- Houses a racing quadcopter's electronics; 300 a year, no tooling budget.
- Datum: frame centre on the plate's top; x left, y rear, z up.
- Plate holes, 3.2: (0, -39), (0, 43), (±20.2, -6).
- Boards: 36 square, centred y -14, with a tab 24 wide to y 24.5; the lower is only 24 wide from y -25.5 to -2.5, and the upper has scallops of 7.4 diameter about the side screws; plugs up to z 17.1. Micro-USB faces +x at y -16.2, z 12; plug 10.6 x 8.5.
- Camera: 25 wide, 4 mm nubs, 29 over both, pivot (0, -38, 23.6). Lens 13.9, its front 24.3 from the pivot, O-ring 11 x 2 on an 11.2 neck behind its head. Hand-set, 30 to 60° above level.
- Transmitter 30 x 21; SMA jack at (5.7, 32.4, 11.8), leaning 25° back; channel button 10.7 right of the jack and 8.7 ahead of it, along the board.
- Receiver, 11 x 20 x 3.2, under the roof.
- Aerial tubes, 3.1, from (±13.2, 1.4, 27) along (±43, 20, 41).
- Leads at plate level: three bundles up to 2.2 from each arm; two of 3.2 at (12, 46).
- Propeller discs: 127, centred (±79.5, ±79.5), z 20 to 29.

Openings face in many directions, and there is no money for a mould with slides. Sintered PA12 needs neither mould nor supports, and is tough enough for spring parts.

The wall is 1.8 mm, thickened to 3.4 at the nose, which is an arc about the camera's pivot so that the lens stands out equally at every tilt. Four notches of 14.4 mm, 10° apart, form the lens slot. Each squeezes the O-ring by 20%, and cusps of about 0.25 mm between them give the detent. The nubs ride over a 0.7 mm crest into two cheeks slit from the wall.

Two screws go into heat-set inserts at the ends, and two form their own thread in 2.5 mm pilots at the sides. At the rear screw the roof is only about 6.4 mm above the plate: a hole 10 mm deep would break out through it, and an M3 x 12 screw would stand out by about 1.6 mm. The rear hole therefore ends 4.5 mm above the plate, which leaves about 0.9 mm of roof at its rear edge. Its screw must be an M3 x 8, which reaches 4 mm above the plate, the insert's full length; the assembly's designer is asked to fit that in place of the M3 x 12. The tube sockets grip only on a reamed land of 3.03 mm, 1.6 long. A bridge with 2.8 mm under it pinches the 3.2 mm battery leads. The tail's foot is cut back 1.5 mm, since a feather edge doesn't sinter.

The part in CadQuery (millimetres):

```python
"""Pod. The origin lies 16 below the brief's datum, level with the underside of the frame's foam pads."""

import math
import cadquery as cq

ON_BASE = (True, True, False)
FOAM_T, PLATE_T = 12, 4
DECK = FOAM_T + PLATE_T  # the plate's top face
M3_CLEAR = 3.2
POD_SCREW_REAR = 43
POD_SCREW_FRONT = -39
POD_SCREW_SIDE = (20.2, -6)
POD_WALL = 1.8
POD_SECTIONS = (
    ((-47.5, DECK), (53.6, DECK), (15.8, 25.7, 25.7, 24.1, 23.3, 19.4, 10.6)),
    ((-52.3, 26.5), (24, 33.2), (11.8, 19.4, 22, 22.4, 20.8, 16.3, 8.8)),
    ((-56.8, 36.5), (-11, 50.4), (8.8, 15.4, 18.8, 19.4, 17.4, 13.2, 7)),
    ((-61.4, 46), (-41, 61.9), (5.4, 9.4, 11.2, 11.6, 10.8, 8.8, 4.8)),
    ((-65, 53.5), (-55, 65.6), (3, 5, 6, 6.2, 5.8, 4.8, 2.6)),
)
TAIL_TRIM = 1.5  # the tail's foot ends in a land of 0.9, since a feather edge doesn't sinter
PIVOT_Y, PIVOT_Z, NOSE_R, NOSE_EDGE_R = -38, 39.6, 22.3, 2
CAMERA_TILT, CAMERA_NOTCHES = 50, (30, 40, 50, 60)
NOTCH_D = 14.4  # the four round notches make the lens slot, which runs on above the lens for the last of them
NOSE_WALL, NOTCH_LAND = 3.4, 1.5  # the nose is thickened inward; the O-ring sits on a land behind each notch's outer edge
NOTCH_LEAD_IN, NOTCH_BLEND_R = 20, 2  # degrees, ISO 3601-2: the ring comes from inside up a cone that is rounded into the land
SPINE_R, SPINE_ROWS = 2, ((-39, -0.2), (-32, 0.35), (-16, 0.4), (0, 0.4), (14, 0.35), (26, -0.2))  # the ridge along the back: y, height
NUB_D, NUB_L, NUB_PLAY = 4, 2, 0.3
CHEEK_W, CHEEK_T, CHEEK_HEAD_T, CHEEK_SLIT = 9, 1.9, 3.1, 1.1
CHEEK_TAIL, CHEEK_KNEE, CHEEK_ROOT, CHEEK_LEAN = -6.4, 3.8, 11, 20  # along the lens, from the pivot
NUB_CATCH, NUB_WAY_IN, NUB_WAY_OUT = 0.7, 20, 30  # the crest's height and its two slopes
USB_Y, USB_WINDOW_Z, USB_WINDOW_L, USB_WINDOW_H = -16.2, 29, 21, 11.2  # passes the largest micro-USB B plug, 10.6 x 8.5
LEAD_SLOT_W, LEAD_SLOT_H, LEAD_SLOT_L = 3.8, 3.4, 5.8
FRONT_SLOTS = ((25, -13.6, -35), (26, -25.5, -35), (23.4, -34.6, -20))  # x, y, heading
REAR_SLOTS = ((23.4, 11.6, 30), (22.7, 22.7, 45), (21.4, 32.6, 45))
BATTERY_SLOT, BATTERY_SLOT_W, BATTERY_SLOT_H = (12, 46, 62), 10, 4.4
CLAMP_AT, CLAMP_L, CLAMP_W, CLAMP_H = 7, 4, 8.6, 2.8  # a bridge behind that slot presses the battery lead on the plate
INSERT_D, INSERT_L, INSERT_BOSS_W, INSERT_BOSS_H = 4, 4, 9.6, (5.5, 10)  # M3 heat-set inserts
END_HOLE_H = (10, 4.5)  # front and rear; the rear one ends below the roof and takes an M3 x 8
SIDE_BOSS_D, SIDE_BOSS_H, SIDE_PILOT = 6.6, 8.4, 2.5
TUBE_FOOT, TUBE_WAY = (13.2, 1.4, 43), (43, 20, 41)
TUBE_D = 3.1
TUBE_WALL = 0.6
TUBE_SUNK = 6
TUBE_SOCKET, TUBE_LAND, TUBE_RELIEF = 3.03, 1.6, 3.3  # only a short reamed land at the mouth grips the tube, with about 25 N
TUBE_BOSS_D, TUBE_BOSS_R = 5.2, 3.5
SMA_AT, SMA_LEAN, SMA_HOLE, SMA_BOSS_D, SMA_SEAT_T = (5.7, 32.4, 27.8), 25, 6.6, 10, 2  # SMA, 1/4-36
SMA_SEAT_D, SMA_PAD_D, SMA_PAD_T = 12, 17, 3.8  # the roof is thickened round the seat
BUTTON_AT, BUTTON_HOLE = (-10.7, -8.7), 3
RAIL_T = 8  # the rails run out into the wall
LEAD_IN = 0.3
BOARD_W = 36
CASE_W = 25
VTX_L, VTX_W, VTX_T, VTX_TOP, VTX_TAIL = 30, 21, 1, -4.8, 4
SMA_FLANGE_D = 9.5
RECEIVER_AT = (0, -13, 48.2)
RECEIVER_LEAN = 23
RECEIVER_SIZE = (11, 20)
END_SCREWS = [(0, POD_SCREW_FRONT), (0, POD_SCREW_REAR)]
SIDE_SCREWS = [(side * POD_SCREW_SIDE[0], POD_SCREW_SIDE[1]) for side in (-1, 1)]
CAMERA = cq.Location((0, PIVOT_Y, PIVOT_Z), (1, 0, 0), 90 - CAMERA_TILT)
ANTENNA = cq.Plane(cq.Location(SMA_AT, (1, 0, 0), -SMA_LEAN))
RECEIVER = cq.Plane(cq.Location(RECEIVER_AT, (1, 0, 0), -RECEIVER_LEAN))
TUBES = [cq.Plane(origin=(side * TUBE_FOOT[0], *TUBE_FOOT[1:]), normal=(side * TUBE_WAY[0], *TUBE_WAY[1:])).location for side in (-1, 1)]


def both_sides(half):
    """A closed outline from its half, which begins and ends on the y axis."""
    return [*half[1:-1], *((-x, y) for x, y in half[-2:0:-1])]


def ring(points):
    """A smooth closed wire through the points."""
    return cq.Wire.assembleEdges([cq.Edge.makeSpline(points, periodic=True, parameters=list(range(len(points) + 1)))])


def pod_points(front, rear, halves):
    """Points round one section of the pod, closer together at its ends."""
    a, b, steps = cq.Vector(0, *front), cq.Vector(0, *rear), len(halves) + 1
    left = [a + (b - a) * ((1 - math.cos(math.pi * k / steps)) / 2) + cq.Vector(half, 0, 0) for k, half in enumerate(halves, 1)]
    return [a, *left, b, *(cq.Vector(-p.x, p.y, p.z) for p in left[::-1])]


def pod_body(wall=0):
    """The pod's outer form, or with a wall the room inside it: a loft whose nose is an arc about the camera's pivot."""
    rings = [pod_points(*section) for section in POD_SECTIONS]
    sections = []
    for i, points in enumerate(rings):
        below, above, inner = rings[max(i - 1, 0)], rings[min(i + 1, len(rings) - 1)], []
        across = cq.Vector(1, 0, 0).cross(points[len(points) // 2] - points[0]).normalized()
        for k, point in enumerate(points):
            along = points[(k + 1) % len(points)] - points[k - 1]
            inward, normal = across.cross(along).normalized(), (above[k] - below[k]).cross(along).normalized()
            inner.append(point + inward * (wall / inward.dot(normal)))
        sections.append(ring(inner))
    pivot = (-BOARD_W, PIVOT_Y, PIVOT_Z)
    nose = cq.Workplane("YZ", origin=pivot).circle(NOSE_R - NOSE_WALL if wall else NOSE_R).extrude(2 * BOARD_W)
    front = (
        cq.Workplane("YZ", origin=pivot)
        .polyline([(0, 0), (0.4 * NOSE_R, 2 * NOSE_R), (-2 * NOSE_R, 2 * NOSE_R), (-2 * NOSE_R, -0.3 * NOSE_R)])
        .close()
        .extrude(2 * BOARD_W)
        .cut(nose)
    )
    body = cq.Workplane(obj=cq.Solid.makeLoft(sections)).cut(front)
    if not wall:
        body = body.faces("%CYLINDER").edges().fillet(NOSE_EDGE_R)
    return body


def skirt_slot(x, y, heading, width, height, depth):
    """An arch through the pod's skirt, from outside to depth behind (x, y)."""
    way = cq.Vector(math.cos(math.radians(heading)), math.sin(math.radians(heading)), 0)
    arch = cq.Sketch().rect(width, 2 * height).vertices().fillet(min(width / 2, height) - 0.2)
    return (
        cq.Workplane(cq.Plane((x, y, DECK), (-way.y, way.x, 0), (way.x, way.y, 0)))
        .workplane(offset=width / 2 + 1)
        .placeSketch(arch)
        .extrude(-(width / 2 + 1 + depth))
    )


def pod_spine(body):
    """A low ridge along the back, which fades out at both ends."""
    sections = []
    for y, height in SPINE_ROWS:
        upright = cq.Edge.makeLine(cq.Vector(0, y, 0), cq.Vector(0, y, 100))
        top = max(vertex.Z for vertex in upright.intersect(body.val()).Vertices())
        sections.append(cq.Workplane("XZ", origin=(0, y, top + height - SPINE_R)).circle(SPINE_R).val())
    return cq.Workplane(obj=cq.Solid.makeLoft(sections))


def tube_boss():
    """Its mouth is at z = 0; a hollow blend runs out into the roof."""
    r, foot = TUBE_BOSS_D / 2, -TUBE_SUNK - 1
    middle, end = [
        (r + TUBE_BOSS_R * (1 - math.cos(math.radians(turn))), -0.4 - TUBE_BOSS_R * math.sin(math.radians(turn))) for turn in (35, 70)
    ]
    return (
        cq.Workplane("XZ")
        .moveTo(r, -0.4)
        .threePointArc(middle, end)
        .lineTo(r, foot)
        .lineTo(0, foot)
        .lineTo(0, 0)
        .lineTo(r - 0.4, 0)
        .close()
        .revolve(360, (0, 0, 0), (0, 1, 0))
    )


def tube_socket():
    """Lead-in, land and relief for the tube, and a funnel through which the aerial is fed from inside."""
    land, relief, bore = TUBE_SOCKET / 2, TUBE_RELIEF / 2, TUBE_D / 2 - TUBE_WALL
    return (
        cq.Workplane("XZ")
        .polyline([(0, 0), (land + LEAD_IN, 0), (land, -LEAD_IN), (land, -LEAD_IN - TUBE_LAND), (relief, -2 * LEAD_IN - TUBE_LAND), (relief, -TUBE_SUNK),
                   (bore, -TUBE_SUNK), (bore, -TUBE_SUNK - 0.5), (bore + 0.5, -TUBE_SUNK - 1), (0, -TUBE_SUNK - 1)])
        .close()
        .revolve(360, (0, 0, 0), (0, 1, 0))
    )


def lens_notch():
    """One notch about the lens's axis, with the pivot at z = 0: a round land, and behind it the O-ring's lead-in on the two flanks that squeeze it."""
    r, throat, mouth = NOTCH_D / 2, NOSE_R - NOTCH_LAND, NOSE_R - 2 * NOSE_WALL
    lead_in = math.radians(NOTCH_LEAD_IN)
    flare = (throat - mouth) * math.tan(lead_in)
    blend = NOTCH_BLEND_R * math.tan(lead_in / 2)  # from the corner to either end of the rounding
    return (
        cq.Workplane("XZ")
        .moveTo(0, mouth)
        .lineTo(r + flare, mouth)
        .lineTo(r + blend * math.sin(lead_in), throat - blend * math.cos(lead_in))
        .tangentArcPoint((r, throat + blend), relative=False)
        .lineTo(r, NOSE_R + NOSE_WALL)
        .lineTo(0, NOSE_R + NOSE_WALL)
        .close()
        .revolve(360, (0, 0, 0), (0, 1, 0))
        .intersect(cq.Workplane("XY").box(2 * NOTCH_D, NOTCH_D / 2, 2 * NOSE_R, centered=ON_BASE))
        .union(cq.Workplane("XY", origin=(0, 0, mouth)).circle(r).extrude(3 * NOSE_WALL))
    )


def camera_cheek():
    """The left cheek and the buttress that limits its travel, seen from the camera's underside."""
    face, lean = CASE_W / 2 + NUB_PLAY, (CHEEK_ROOT - CHEEK_KNEE) * math.tan(math.radians(CHEEK_LEAN))
    back = [(face + CHEEK_HEAD_T, CHEEK_TAIL), (face + CHEEK_HEAD_T, NUB_D / 2), (face + CHEEK_T, CHEEK_KNEE), (face + CHEEK_T - lean, CHEEK_ROOT)]
    slit = (
        cq.Workplane("XZ", origin=(0, CHEEK_W / 2, 0))
        .polyline([*((x + CHEEK_SLIT, z) for x, z in back), *back[::-1]])
        .close()
        .extrude(CHEEK_W)
        .faces(">Z")
        .edges("|Y")
        .fillet(0.4)
    )
    return (
        cq.Workplane("XZ", origin=(0, CHEEK_W / 2, 0))
        .polyline([(face, CHEEK_TAIL), (CASE_W, CHEEK_TAIL), (CASE_W, CHEEK_ROOT + 3), (face - lean, CHEEK_ROOT + 3), (face - lean, CHEEK_ROOT), (face, CHEEK_KNEE)])
        .close()
        .extrude(CHEEK_W)
        .cut(slit)
    )


vtx_middle = -SMA_AT[0]
# all that stands in the room inside
fittings = (
    cq.Workplane("XY", origin=(0, 0, DECK))
    .pushPoints([(x + math.copysign(3, x), y) for x, y in SIDE_SCREWS])
    .slot2D(6 + SIDE_BOSS_D, SIDE_BOSS_D)
    .extrude(SIDE_BOSS_H)
)
for (x, y), height in zip(END_SCREWS, INSERT_BOSS_H):
    fittings = fittings.union(
        cq.Workplane("XY", origin=(x, y + math.copysign(3, y), DECK)).box(INSERT_BOSS_W, INSERT_BOSS_W + 5, height, centered=ON_BASE)
    )
fittings = fittings.union(
    cq.Workplane("XY", origin=(*BATTERY_SLOT[:2], DECK))
    .transformed(rotate=(0, 0, BATTERY_SLOT[2]))
    .center(-CLAMP_AT, 0)
    .box(CLAMP_L, 2 * BATTERY_SLOT_W, INSERT_BOSS_H[1], centered=ON_BASE)
)
for turn in (0, 180):
    fittings = fittings.union(cq.Workplane(obj=camera_cheek().val().moved(CAMERA * cq.Location((0, 0, 0), (0, 0, 1), turn))))
for side in (-1, 1):  # the transmitter's pocket
    fittings = fittings.union(
        cq.Workplane(ANTENNA)
        .pushPoints([(vtx_middle + side * (VTX_W + RAIL_T + 0.5) / 2, VTX_TAIL - VTX_L / 2, VTX_TOP - VTX_T)])
        .box(RAIL_T, VTX_L - 12, 10, centered=ON_BASE)
    )
fittings = fittings.union(cq.Workplane(ANTENNA).workplane(offset=-SMA_PAD_T).circle(SMA_PAD_D / 2).extrude(10))
fittings = fittings.union(cq.Workplane(RECEIVER).box(*RECEIVER_SIZE, 4, centered=ON_BASE))  # a flat for the receiver

body = pod_body()
pod = body.union(pod_spine(body)).cut(pod_body(POD_WALL).cut(fittings))

# the tail's land, from the last lead slots on
foot = ring([cq.Vector(p.x, p.y - TAIL_TRIM, DECK) for p in pod_points(*POD_SECTIONS[0])])
pod = pod.cut(
    cq.Workplane("XY", origin=(0, REAR_SLOTS[-1][1], DECK))
    .box(2 * BOARD_W, BOARD_W, POD_WALL, centered=(True, False, False))
    .cut(cq.Workplane(obj=cq.Solid.extrudeLinear(foot, [], cq.Vector(0, 0, POD_WALL))))
)

# lens slot of four notches
for tilt in CAMERA_NOTCHES:
    pod = pod.cut(cq.Workplane(obj=lens_notch().val().moved(cq.Location((0, PIVOT_Y, PIVOT_Z), (1, 0, 0), 90 - tilt))))

# the camera's nubs ride over a crest into their seats, and back over it when the lens is pushed
tip, seat = CASE_W / 2 + NUB_L, (NUB_D + NUB_PLAY) / 2
floor, crest = tip + NUB_PLAY, tip - NUB_CATCH
slope_in, slope_out = math.tan(math.radians(NUB_WAY_IN)), math.tan(math.radians(NUB_WAY_OUT))
nub_seats = cq.Workplane("YZ", origin=(-floor, 0, 0)).circle(seat).extrude(2 * floor)
nub_ways = (
    cq.Workplane("XZ", origin=(0, seat, 0))
    .polyline(both_sides(((0, CHEEK_TAIL), (floor, CHEEK_TAIL), (crest, CHEEK_TAIL + (floor - crest) / slope_in), (crest, -seat - NUB_CATCH / slope_out),
                          (floor, -seat + NUB_PLAY / slope_out), (floor, 0), (0, 0))))
    .close()
    .extrude(2 * seat)
)
for tool in (nub_seats, nub_ways):
    pod = pod.cut(cq.Workplane(obj=tool.val().moved(CAMERA)))

# USB window, with a curved top
flat, low, high = (USB_WINDOW_L - USB_WINDOW_H) / 2, -USB_WINDOW_H / 2, USB_WINDOW_H / 2
pod = pod.cut(
    cq.Workplane("YZ", origin=(BOARD_W / 2 - 2, USB_Y, USB_WINDOW_Z))
    .moveTo(-flat, low)
    .lineTo(flat, low)
    .threePointArc((USB_WINDOW_L / 2, -0.4), (flat + 1, high - 1))
    .threePointArc((0, high), (-flat - 1, high - 1))
    .threePointArc((-USB_WINDOW_L / 2, -0.4), (-flat, low))
    .close()
    .extrude(12)
)

# three slots for each arm's leads, and one for the battery lead
for x, y, heading in (*FRONT_SLOTS, *REAR_SLOTS):
    pod = pod.cut(skirt_slot(x, y, heading, LEAD_SLOT_W, LEAD_SLOT_H, LEAD_SLOT_L))
    pod = pod.cut(skirt_slot(-x, y, 180 - heading, LEAD_SLOT_W, LEAD_SLOT_H, LEAD_SLOT_L))
pod = pod.cut(skirt_slot(*BATTERY_SLOT, BATTERY_SLOT_W, BATTERY_SLOT_H, CLAMP_AT - CLAMP_L / 2 + 0.5))
pod = pod.cut(skirt_slot(*BATTERY_SLOT, CLAMP_W, CLAMP_H, CLAMP_AT + CLAMP_L))

# holes for the inserts and the screws
for (x, y), height in zip(END_SCREWS, END_HOLE_H):
    pod = pod.cut(cq.Workplane("XY", origin=(x, y, DECK)).circle(INSERT_D / 2).extrude(INSERT_L + 0.2))
    pod = pod.cut(cq.Workplane("XY", origin=(x, y, DECK)).circle(M3_CLEAR / 2).extrude(height))
for x, y in SIDE_SCREWS:
    pod = pod.cut(cq.Workplane("XY", origin=(x, y, DECK)).circle(SIDE_PILOT / 2).extrude(SIDE_BOSS_H - 1.2))
    pod = pod.cut(cq.Workplane(obj=cq.Solid.makeCone(M3_CLEAR / 2, SIDE_PILOT / 2, 0.6, cq.Vector(x, y, DECK), cq.Vector(0, 0, 1))))

# blended bosses for the antenna tubes, and their sockets
for tube in TUBES:
    pod = pod.union(cq.Workplane(obj=tube_boss().val().moved(tube)))
for tube in TUBES:
    pod = pod.cut(cq.Workplane(obj=tube_socket().val().moved(tube)))

# seat of the SMA connector, and the hole over the channel button
pod = (
    pod.union(cq.Workplane(ANTENNA).workplane(offset=-SMA_SEAT_T).circle(SMA_BOSS_D / 2).extrude(SMA_SEAT_T))
    .cut(cq.Workplane(ANTENNA).circle(SMA_SEAT_D / 2).extrude(5))
    .cut(cq.Workplane(ANTENNA).workplane(offset=-4).circle(SMA_HOLE / 2).extrude(8))
    .cut(cq.Workplane(ANTENNA).workplane(offset=-SMA_SEAT_T - 3).circle(SMA_FLANGE_D / 2 + 0.4).extrude(3))
    .cut(cq.Workplane(ANTENNA).workplane(offset=-5).center(*BUTTON_AT).circle(BUTTON_HOLE / 2).extrude(10))
)

result = pod
```
